On the ground, a satellite is fuelled through one of these pipes and charged with gas through another, so two are needed a year. Each joins a manifold to a fill valve in the outer wall. Measured from the manifold's axis, the manifold's stub ends at 62 mm. Clips hold the pipe at 420 mm, 80 mm to one side, and at 780 mm, back on the centre line. The valve's stub ends at 1,074 mm, 80 mm to that same side. All lie at one height, but the second line has its offsets on the opposite side. Stubs are titanium, 6.35 mm across and 4.95 mm in the bore, for orbital welds. Pressure is 22 bar. The pipe stays warm while the aluminium floor beneath can cool by 65 K.

Over 1,012 mm the floor shrinks by about 1.5 mm, and the pipe is fixed at four points. Each of the three stretches between them therefore needs its own give. I put an 80 mm side step in each, at 240, 600 and 930 mm from the manifold. These steps also bring the pipe to the offsets of clips and valve, so no extra bend is spent.

The whole line lies in one plane. Turned over, the same pipe fits the line with opposite offsets, and one bending program serves both.

The tube is titanium grade 2, 6.35 by 0.7 mm, to match the stubs it is welded to. With bends of 20 mm radius, each step keeps 40 mm of straight tube between its two bends, enough for the bender to grip.

The model, in FreeCAD:

```python
"""Fill pipe."""

import math
import FreeCAD as App
import Part
from FreeCAD import Vector

PLATFORM_Z = 1125
WALL = 6
INSIDE_Z = PLATFORM_Z - WALL
PIPE_D = 6.35
PIPE_WALL = 0.7
PIPE_BEND = 20
MANIFOLD_R = 62
PIPE_STEP, PIPE_STEPS_R = 80, (240, 600, 930)  # a side step between each two fixed points gives way when the cold floor shrinks under the heated pipe
FILL_VALVE_L = 45


def stepped(*stations, side=1):
    """Corners of a pipe that leaves a manifold along X, and at each station in turn steps aside along Y, or back."""
    return [Vector(MANIFOLD_R, 0, 0), *(Vector(r, (k + corner) % 2 * side * PIPE_STEP, 0) for k, r in enumerate(stations) for corner in (0, 1))]


def fill_pipe_line():
    return [*stepped(*PIPE_STEPS_R), Vector(INSIDE_Z - FILL_VALVE_L, PIPE_STEP, 0)]


def bent_path(points, radius):
    """Wire through the points, with its corners rounded."""
    edges = []
    start = points[0]
    for before, corner, after in zip(points, points[1:], points[2:]):
        u = (corner - before).normalize()
        v = (after - corner).normalize()
        half = u.getAngle(v) / 2
        setback = radius * math.tan(half)
        arc_start = corner - u * setback
        arc_end = corner + v * setback
        arc_mid = corner + (v - u).normalize() * (radius / math.cos(half) - radius)
        edges.append(Part.LineSegment(start, arc_start).toShape())
        edges.append(Part.Arc(arc_start, arc_mid, arc_end).toShape())
        start = arc_end
    edges.append(Part.LineSegment(start, points[-1]).toShape())
    return Part.Wire(edges)


def bent_tube(points, d, wall, radius):
    path = bent_path(points, radius)
    outer, inner = (
        path.makePipeShell([Part.Wire(Part.makeCircle(r, points[0], points[1] - points[0]))], True, False)
        for r in (d / 2, d / 2 - wall)
    )
    return outer.cut(inner)


line = fill_pipe_line()

result = bent_tube(line, PIPE_D, PIPE_WALL, PIPE_BEND)
Part.show(result)
```
